This ring is the mouth of a 134 °C steam vessel. The door's gasket seals on it, and the yoke that holds the door is joined to it. Volume: 300 a year.

Positions are from the sealing face, going back along the vessel's axis. The silicone gasket's two lips press on that face between 181 and 193 mm radius. The yoke is a 20 mm plate of 304, bored 392.4 mm, from 3 to 23 mm; an insulating sheet with the same bore lies in front of it. The shell, also 304, starts at 46 mm with a 358 mm bore and a 3 mm wall. Two rack lugs are welded into the bore between 19 and 43 mm, and the rack slides in through it.

From 23 mm back, a lock block stands 210 mm to the right of the axis.

At three times working pressure, 6.3 bar, the door pulls the yoke forward with 74 kN, half at each end, 240 mm left and right of the axis. It may set but not burst.

The ring has to stay flat for the gasket while the yoke pulls on it at two points. I turn it from 304, which welds to shell and yoke and stands up to steam. The sealing face gets its last cut after welding, because the heat warps it.

That face runs from 179 to 195 mm radius, 2 mm past the gasket's lips on either side. The bore is 358 mm, flush with the shell, so the rack meets no step.

The nose is 392 mm across and fits the yoke with 0.2 mm to spare. Behind it a collar of 416 mm squares the yoke up for welding and thickens the ring to 29 mm against the uneven pull. It stays 2 mm clear of the lock. The thrust draws the yoke away from the collar, so the weld carries it: 74,000 / (π x 392) = 60 N per mm on average. But the pull comes at two points. If each half passes through the nearest 130 mm of weld, that is 37,000 / 130 = 285 N per mm, and its 44 mm lever tips the yoke forward besides.

A weld that stands proud has no room: the insulating sheet is 0.2 mm from the nose in front of the yoke, and the lock 2 mm from the collar behind it. So the collar's front outer edge has a 6 mm x 45° bevel, and I ask the yoke's designer for another on the front edge of the yoke's bore, both welded full and ground flush. These welds grip the yoke 17 mm apart, so the tipping puts 37,000 x 44 / 17 = 96 kN on each, or 740 N per mm. With the direct pull that makes (740 + 285) / 6 = 170 MPa; 304 shears at about 300 MPa, so the joint holds.

The tail tapers from 6 to 3 mm, to meet the shell at its own thickness.

The model, in CadQuery:

```python
"""Rim. Z runs back along the vessel's axis; the sealing face is at z = 4."""

import cadquery as cq

SHEET = 2
BORE_R = 179
WALL = 3
SHELL_Y = 50
SHELL_R = BORE_R + WALL
RIM_Y = 4
RIM_R = 196
COLLAR_R = 208
YOKE_T = 20
BREAK_T = 5
YOKE_BACK = SHEET + BREAK_T + YOKE_T
BEVEL = 6  # for the yoke's rear weld, ground flush with the collar
RIM = [(RIM_R - 1, RIM_Y), (RIM_R, RIM_Y + 1), (RIM_R, YOKE_BACK), (COLLAR_R - BEVEL, YOKE_BACK),
       (COLLAR_R, YOKE_BACK + BEVEL), (COLLAR_R, SHELL_Y - 6),
       (SHELL_R + 3, SHELL_Y - 6), (SHELL_R, SHELL_Y)]


def ring(section):
    """A closed section, revolved about z."""
    return cq.Workplane("XZ").polyline(section).close().revolve(360, (0, 0), (0, 1))


result = ring([(BORE_R, RIM_Y), *RIM, (BORE_R, SHELL_Y)])
```
